A cable bundle, 10 mm across over its braid, enters a robot's forearm through a hollow gear shaft. The way in must be shut against water and dust to IP67, with grease and welding spatter about.

Work from the rear face of the aluminium casting. There the bundle passes through the middle of a plain 44 mm hole, about 11 mm deep, with a shaft seal beyond it. The hollow shaft, 40 mm across, turns in that seal, and its end stands 2 mm into the hole. A clip grips the bundle behind the casting, and its nearest side is 46 mm from that face. At the clip the bundle stands still. From there inward it twists, by up to 190° each way at its far end, and needs its length free to do so.

The piece has to go on with the bundle and be pushed home by hand. We need 2,000 a year.

Two seals are needed, a large one in the hole and a small one on the bundle, with a hollow cone between them. The shape is round and widest at its flange, so two mould halves and a core release it. It is compression moulded in nitrile, which stands grease. At 70 Shore A it still gives enough to push in.

The plug is 45 mm in a 44 mm hole and 8 mm long, with a 1.5 mm lead-in. It stops about 1 mm short of the turning shaft. A 50 mm flange limits how far it goes in. The mould parts at this shoulder, so no flash lies on the sealing band.

The neck has a 10 mm bore, 8 mm long, which is filled with sealant. This must be worked through the braid and in between the cables, or water runs in along them. It ends 45 mm behind the shoulder, within 1 mm of the clip, so the plug can't work its way out.

The cone's wall is 3 mm, measured radially. Inside, the cone widens to 34 mm, which leaves the bundle free to twist beyond the neck.

The model, in FreeCAD:

```python
"""Spindle boot. Shuts the forearm behind the hollow spindle. Its neck is sealed onto the harness and ends at the clip, which keeps its plug in the elbow casing. z runs along the bundle into the forearm; the shoulder, which goes against the casting's rear face, is at z = 82."""

import FreeCAD as App
import Part
from FreeCAD import Vector

J4_SEAT = 88
J4_CABLE_WAY = 44
WRIST_TRUNK = 10
SPINDLE_CLIP = 30


class BOOT:
    start = SPINDLE_CLIP + 7
    shoulder = J4_SEAT - 6
    neck = 8
    plug = 8
    wall = 3
    flange = 50
    mouth = 34
    squeeze = 1
    lead_in = 1.5


def spun(profile):
    """Body of revolution from (diameter, z) corners."""
    points = [Vector(d / 2, 0, z) for d, z in profile]
    face = Part.Face(Part.makePolygon(points + points[:1]))
    return face.revolve(Vector(0, 0, 0), Vector(0, 0, 1), 360)


def boot_bends(body):
    return [e for e in body.Edges
            if isinstance(e.Curve, Part.Circle) and BOOT.start + 1 < e.CenterOfMass.z < BOOT.shoulder - 1]


def spindle_boot_core():
    end = BOOT.shoulder + BOOT.plug
    core = spun([(0, BOOT.start), (WRIST_TRUNK, BOOT.start), (WRIST_TRUNK, BOOT.start + BOOT.neck), (BOOT.mouth, BOOT.shoulder - BOOT.wall), (BOOT.mouth, end), (0, end)])
    return core.makeFillet(BOOT.wall / 2, boot_bends(core))


neck, plug, rim, end = WRIST_TRUNK + 2 * BOOT.wall, J4_CABLE_WAY + BOOT.squeeze, BOOT.shoulder - BOOT.wall, BOOT.shoulder + BOOT.plug
boot = spun([(0, BOOT.start), (neck, BOOT.start), (neck, BOOT.start + BOOT.neck), (BOOT.mouth + 2 * BOOT.wall, rim), (BOOT.flange, rim), (BOOT.flange, BOOT.shoulder),
             (plug, BOOT.shoulder), (plug, end - BOOT.lead_in), (plug - BOOT.lead_in, end), (0, end)])
boot = boot.makeFillet(BOOT.wall / 2, boot_bends(boot))
boot = boot.cut(spindle_boot_core())

result = boot
Part.show(result)
```
